We need the bar that ties the inner and outer edges of a feed boat's frame together over one float. Measure from the inner rail's outer face, which the bar meets square. The frame's outer edge is at 270 mm. On one side the end of the outer rail meets the bar from 230 to 270 mm; on the other a diagonal meets it over the last 79 to 87 mm. Those two faces are 40 mm apart. All neighbours are 20 mm high with flush tops, and lie on the float's flat deck.

The float's lift acts further out than the load, which bends the bar upright with 17.5 N m; double that for waves. It lives in sun and brackish spray, and should be light and hold no water. We build 200 a year.

Length, width and height follow from the neighbours, so what is left to choose is the section's wall and how much of it can go. I take stock 40 x 20 mm tube in 6063-T6 with a 2 mm wall, sawn square at both ends to 270 mm, welded in and powder coated.

Three slots are milled through top and bottom: 72 x 19 mm in the middle and 47 x 15 mm at 88 mm to each side. They take about 28 g out of 163 g and keep the tube open, so that water can seep out and dry. The outer slots end 23 mm short of the bar's ends, so the tube is whole beside the inner weld.

The weakest section is the wide slot, where the section modulus falls from 1,438 to about 820 mm³. With the doubled load that gives 35,000 / 820 = 43 MPa, which the alloy bears easily away from a weld. But this slot ends as little as 12 mm from the diagonal's weld, whose heat can bring the yield strength down from about 160 to 65 MPa. That still leaves a factor of 1.5. At the inner weld the tube is whole and sees 35,000 / 1,438 = 24 MPa, a factor of 2.7.

The model, in CadQuery:

```python
"""Cross bar. It lies along x with the origin at its centre: the inner rail's outer face is at x = -135, and the float's deck at z = -10."""

import cadquery as cq

BAR_W, BAR_H, BAR_R = 40, 20, 1
BAR_WALL = 2
FRAME_X, INNER_X = 571, 281
CROSS_L = FRAME_X - INNER_X - BAR_W / 2
SHORT_SLOT, LONG_SLOT = (47, 15), (72, 19)
CROSS_SLOTS = [(-88, *SHORT_SLOT), (0, *LONG_SLOT), (88, *SHORT_SLOT)]

part = (
    cq.Workplane("XY")
    .box(CROSS_L, BAR_W, BAR_H)
    .edges("|X")
    .fillet(BAR_R)
    .cut(cq.Workplane("XY").box(CROSS_L + 2 * BAR_W, BAR_W - 2 * BAR_WALL, BAR_H - 2 * BAR_WALL))
)
for x, length, width in CROSS_SLOTS:
    part = part.cut(cq.Workplane("XY").center(x, 0).slot2D(length, width).extrude(BAR_H, both=True))

result = part
```
